The swinging frame of a camera mount hangs on one overhung shaft, which you are to design. Zero is the flat face of two clamps on the frame's cross tube; measure forward from it, and sideways and up from the roll axis.

Four M3 cap screws, heads 5.5 mm across and 3 mm high, hold the shaft to the clamps at 9 mm either side, 6.5 mm up and 26.5 mm down. Two 3 mm dowels, on the centre line 11 mm up and 26.5 mm down, align a pulley behind the clamps with the shaft. Two bearings of 10 mm bore, inner rings 12.9 mm across, fill 8 to 13 mm and 35.2 to 40.2 mm, with a spacer between. An M6 screw and washer clamp them from the front. The fixed housing starts at 8 mm.

The load is 22 N down, 138 mm forward of zero, and up to 93 N of upward belt pull, 33 mm behind it. Drive torque bypasses the shaft. 500 a year.

Bending governs. At the bearing shoulder payload and belt bend the shaft the same way: 22 N x 130 mm + 93 N x 41 mm = 6.7 N m. A solid 10 mm journal has a modulus of 98 mm³, so the stress is about 68 MPa. But the corner between journal and shoulder lies just where the shaft is bent most, and if it were sharp, a crack could start there. So it has a 0.2 mm radius, which clears the bearing's 0.3 mm chamfer. The peak is then about 2.3 x 68 = 156 MPa, a third of what 7075-T6 yields at. That leaves ample margin for gusts and landings.

Journal, shoulder and flange are turned from one bar, which keeps the flange square to the axis. The flange is then milled to 27 x 46.5 mm, just round the screws and dowels, and drilled in a jig. It is 3 mm thick, so the screw heads end at 6 mm and pass 2 mm behind the fixed housing.

The shoulder is 12.5 mm across and touches only the inner ring. A cone at its root eases the step to the flange. The shaft ends at 39.7 mm, 0.5 mm short of the front bearing's face, so that the washer bears on the ring and not on the shaft. The M6 hole is 14 mm deep and stops well ahead of the rear bearing, where the bending is greatest.

The model, in FreeCAD:

```python
"""Roll shaft."""

import FreeCAD as App
import Part
from FreeCAD import Vector

M3_HOLE = 3.2
HOLE_RIM = 4.5  # from a screw hole to a plate's edge
CLAMP_H = 14  # from the tube's axis to the face that bears on a plate
CLAMP_SCREW = 16.5  # from the tube's axis to each screw
CROSS_X = -130
CROSS_DROP = 10
ROLL_HOUSING_X = -108
ROLL_HOUSING_L = 32
ROLL_BEARING = (10, 19, 5, 12.9)  # 6800-2RS: bore, outside, width, inner ring
ROLL_FLANGE_T, ROLL_SHOULDER, ROLL_THREAD = 3, 12.5, 14
SEAT_ROUND = 0.2  # in the corner between journal and shoulder; clears the bearing's 0.3 chamfer
ROLL_SEAT = ROLL_HOUSING_X - CROSS_X - CLAMP_H  # from the flange's back to the first bearing
ROLL_SHAFT_L = ROLL_SEAT + ROLL_HOUSING_L - 0.3
CROSS_CLAMP = 9
DOWEL_D, DOWEL_PRESS, DOWEL_UP = 3, 0.02, 11  # two dowels centre the roll pulley on the shaft's flange
LEAD_IN = 0.4
SLIDE = 0.01
CROSS_SCREWS = [(i * CROSS_CLAMP, j * CLAMP_SCREW - CROSS_DROP) for i in (-1, 1) for j in (-1, 1)]
DOWELS = [(0, DOWEL_UP), (0, -CLAMP_SCREW - CROSS_DROP)]
CLAMP_EDGE = CLAMP_SCREW + HOLE_RIM


def turned(profile):
    """A body of revolution about z from (radius, z) corners."""
    points = [Vector(r, 0, z) for r, z in profile]
    face = Part.Face(Part.makePolygon(points + points[:1]))
    return face.revolve(Vector(0, 0, 0), Vector(0, 0, 1), 360)


def roll_shaft_profile():
    """From the flange's front to the end of the journal."""
    r = (ROLL_BEARING[0] - SLIDE) / 2
    return [(ROLL_SHOULDER / 2 + 1, ROLL_FLANGE_T), (ROLL_SHOULDER / 2, ROLL_FLANGE_T + 1),
            (ROLL_SHOULDER / 2, ROLL_SEAT), (r, ROLL_SEAT), (r, ROLL_SHAFT_L - LEAD_IN), (r - LEAD_IN, ROLL_SHAFT_L)]


def roll_flange():
    """Covers the cross tube's two clamps and the upper dowel; y is up."""
    side, low, top = CROSS_CLAMP + HOLE_RIM, -CROSS_DROP - CLAMP_EDGE, DOWEL_UP + HOLE_RIM
    plate = Part.makeBox(2 * side, top - low, ROLL_FLANGE_T, Vector(-side, low, 0))
    corners = [e for e in plate.Edges if e.BoundBox.ZLength > ROLL_FLANGE_T / 2]
    return plate.makeFillet(HOLE_RIM, corners)


flange = roll_flange()
journal = turned([(0, ROLL_FLANGE_T), *roll_shaft_profile(), (3, ROLL_SHAFT_L), (3, ROLL_SHAFT_L - ROLL_THREAD), (0, ROLL_SHAFT_L - ROLL_THREAD)])
shaft = flange.fuse(journal).removeSplitter()
seat_edges = [e for e in shaft.Edges if abs(e.CenterOfMass.z - ROLL_SEAT) < 0.01 and isinstance(e.Curve, Part.Circle)]
seat_corner = min(seat_edges, key=lambda e: e.Length)
shaft = shaft.makeFillet(SEAT_ROUND, [seat_corner])

holes = [Part.makeCylinder(M3_HOLE / 2 + 0.1, ROLL_FLANGE_T + 2, Vector(x, y, -1)) for x, y in CROSS_SCREWS]
holes += [Part.makeCylinder((DOWEL_D - DOWEL_PRESS) / 2, ROLL_FLANGE_T + 2, Vector(x, y, -1)) for x, y in DOWELS]
for hole in holes:
    shaft = shaft.cut(hole)

result = shaft
Part.show(result)
```
